Two sprung jaws slide in this housing behind a phone. Heights run back from the phone's back; x is along the jaws and y across, from the centre.

- Front: a cushion, 55.6 × 22 × 1 mm, lies against the phone.
- Back: a lid closes it at 9.2. Four 2.2 × 6.5 screws with 4.2 mm heads enter from the front at x ±12 and ±24.8, into lid bosses 4.6 mm across that end at 4.1.
- Jaws: legs fill heights 2.35 to 9.05. The right jaw's long leg lies at y 4.75 to 12.85, its other from −4.75 to −14.2; the left jaw is the same, turned half round. Heads shut at x ±29.5.
- Springs, 5.2 mm across at height 6.3, push with up to 18 N at x 18, y 8.8 and x −18, y −8.8, through leg slots 3.3 mm wide. These slots also stop the jaws, which may be pulled open with 50 N; the slots' ends then bear on this housing below height 4.
- A nut in the lid, from 5.3 up, must not drop out; its 4 mm bolt reaches 4.2.

100,000 a year.

An open ABS box, 59 × 32 mm, moulds in a straight pull: the core forms the jaws' way and the lid closes it. The legs have 0.15 mm of play, and the side walls are left about 1.6 mm thick.

The ends are open where legs pass. Between and beside the legs, 1.4 mm end walls remain for the jaw heads to shut against, and low ribs guide the long legs.

Two posts, 5 × 2.8 mm, rise from the floor through the leg slots. Each seats a spring and stops its jaw. At 18 N, 4.1 mm above the floor, the root sees 18 × 4.1 / (2.8 × 5² / 6) = 6 MPa. A jaw pulled against its stop adds at most 50 N, up to 1.8 mm above the floor: (18 × 4.1 + 50 × 1.8) / 11.7 = 14 MPa in all, against about 40 MPa for ABS.

Four bosses meet the lid's at 4.1 and nest round them by 0.6 mm, with 1.4 mm under each screw head. A central tube ends 0.15 mm below the nut and keeps it in, while its 5 mm bore clears the bolt. The cushion lies in a shallow recess.

CAD program (FreeCAD, mm):

```python
"""Clamp body."""

import math
import FreeCAD as App
import Part
from FreeCAD import Vector

DRAFT = 1
RIB_DRAFT = 0.6
SLIDE_PLAY = 0.15
SMALL_SCREW = (2.2, 6.5, 4.2, 1.8)
SMALL_CLEAR = 2.4
SMALL_BOSS = 4.6
M4_NUT_H = 3.2
BODY_L, BODY_H, BODY_FRONT, BODY_FLOOR, BODY_BACK, BODY_BEVEL = 59, 32, 0.7, 2.2, 9.2, 1.5
END_WALL = 1.5
GUIDE_T = 1.4
KEEPER_D = (5, 7.1)
CLAMP_SCREW_X, CLAMP_SCREW_SEAT, CLAMP_BOSS_D, CLAMP_BOSS_MEET, CLAMP_BOSS_NEST = (-24.8, -12, 12, 24.8), 2.7, 6.8, 4.1, 0.6
NUT_SEAT = 8.5
BACK_PAD, BACK_PAD_CORNER = (55.6, 22, 1), 2
LEG_Y = (4.75, 12.85)
RAIL_Y = (13, 14.2)
POST_X = 18
POST_L = 5
POST_W = 2.8
SPRING_Y = sum(LEG_Y) / 2


def lean(height, angle=DRAFT):
    """How far a drafted wall of that height leans."""
    return height * math.tan(math.radians(angle))


def drafted_block(x0, x1, y0, y1, z, height, angle=RIB_DRAFT):
    """A block with its foot at z, whose four sides lean inwards (outwards if the angle is negative)."""
    d = lean(height, angle)
    # makeWedge tapers along Y, so the block is stood up afterwards
    block = Part.makeWedge(x0, 0, -y1, -y1 + d, x0 + d, x1, height, -y0, -y0 - d, x1 - d)
    block.rotate(Vector(0, 0, 0), Vector(1, 0, 0), 90)
    block.translate(Vector(0, 0, z))
    return block


def body_blank():
    """The clamp body's outside."""
    height = BODY_BACK - BODY_FRONT
    x = BODY_L / 2 - lean(height, RIB_DRAFT)
    y = BODY_H / 2 - lean(height, RIB_DRAFT)
    return drafted_block(-x, x, -y, y, BODY_FRONT, height, -RIB_DRAFT)


depth, way, spine, end = BODY_BACK - BODY_FLOOR, RAIL_Y[1] + SLIDE_PLAY, LEG_Y[0] - SLIDE_PLAY, BODY_L / 2 - END_WALL
height = NUT_SEAT - M4_NUT_H - SLIDE_PLAY - BODY_FLOOR

body = body_blank()
bevel_edges = [e for e in body.Edges
               if e.CenterOfMass.z < BODY_FRONT + 0.01 and abs(e.CenterOfMass.y) > 1]
body = body.makeChamfer(BODY_BEVEL, bevel_edges)

# Way for the jaws. What is left standing: the end walls on both sides of each leg, and the posts that seat the springs
jaw_way = drafted_block(-BODY_L / 2 - 1, BODY_L / 2 + 1, -way, way, BODY_FLOOR, depth, -RIB_DRAFT)
standing = []
for y0, y1 in ((-spine, spine), (LEG_Y[1] + SLIDE_PLAY, BODY_H / 2)):
    standing.append(drafted_block(end, end + END_WALL + 2, y0, y1, BODY_FLOOR, depth))
standing.append(drafted_block(POST_X, POST_X + POST_L, SPRING_Y - POST_W / 2, SPRING_Y + POST_W / 2, BODY_FLOOR, depth))
standing += [s.rotated(Vector(0, 0, 0), Vector(0, 0, 1), 180) for s in standing]
for s in standing:
    jaw_way = jaw_way.cut(s)
body = body.cut(jaw_way).removeSplitter()

# Guide ribs along the legs
rib_x = end + END_WALL / 2
for y0 in (-spine, spine - GUIDE_T):
    body = body.fuse(drafted_block(-rib_x, rib_x, y0, y0 + GUIDE_T, BODY_FLOOR, height))
body = body.removeSplitter()

# Screw bosses, the tube that keeps the lid's nut in its pocket, and the recess of the cushion
for x in CLAMP_SCREW_X:
    body = body.fuse(Part.makeCylinder(CLAMP_BOSS_D / 2, CLAMP_BOSS_MEET + CLAMP_BOSS_NEST - BODY_FLOOR, Vector(x, 0, BODY_FLOOR)))
    body = body.cut(Part.makeCylinder(SMALL_BOSS / 2 + 0.1, CLAMP_BOSS_NEST, Vector(x, 0, CLAMP_BOSS_MEET)))
    body = body.cut(Part.makeCylinder(SMALL_SCREW[2] / 2 + 0.15, CLAMP_SCREW_SEAT, Vector(x, 0, 0)))
    body = body.cut(Part.makeCylinder(SMALL_CLEAR / 2, BODY_BACK, Vector(x, 0, 0)))
body = body.fuse(Part.makeCone(KEEPER_D[1] / 2, KEEPER_D[1] / 2 - lean(height), height, Vector(0, 0, BODY_FLOOR)))
body = body.cut(Part.makeCone(KEEPER_D[0] / 2, KEEPER_D[0] / 2 - lean(BODY_BACK), BODY_BACK))
pad_l, pad_h = BACK_PAD[0] + 0.4, BACK_PAD[1] + 0.4
recess = Part.makeBox(pad_l, pad_h, BACK_PAD[2], Vector(-pad_l / 2, -pad_h / 2, 0))
recess = recess.makeFillet(BACK_PAD_CORNER + 0.2, [e for e in recess.Edges if e.BoundBox.ZLength > BACK_PAD[2] / 2])
body = body.cut(recess)

result = body.removeSplitter()
Part.show(result)
```
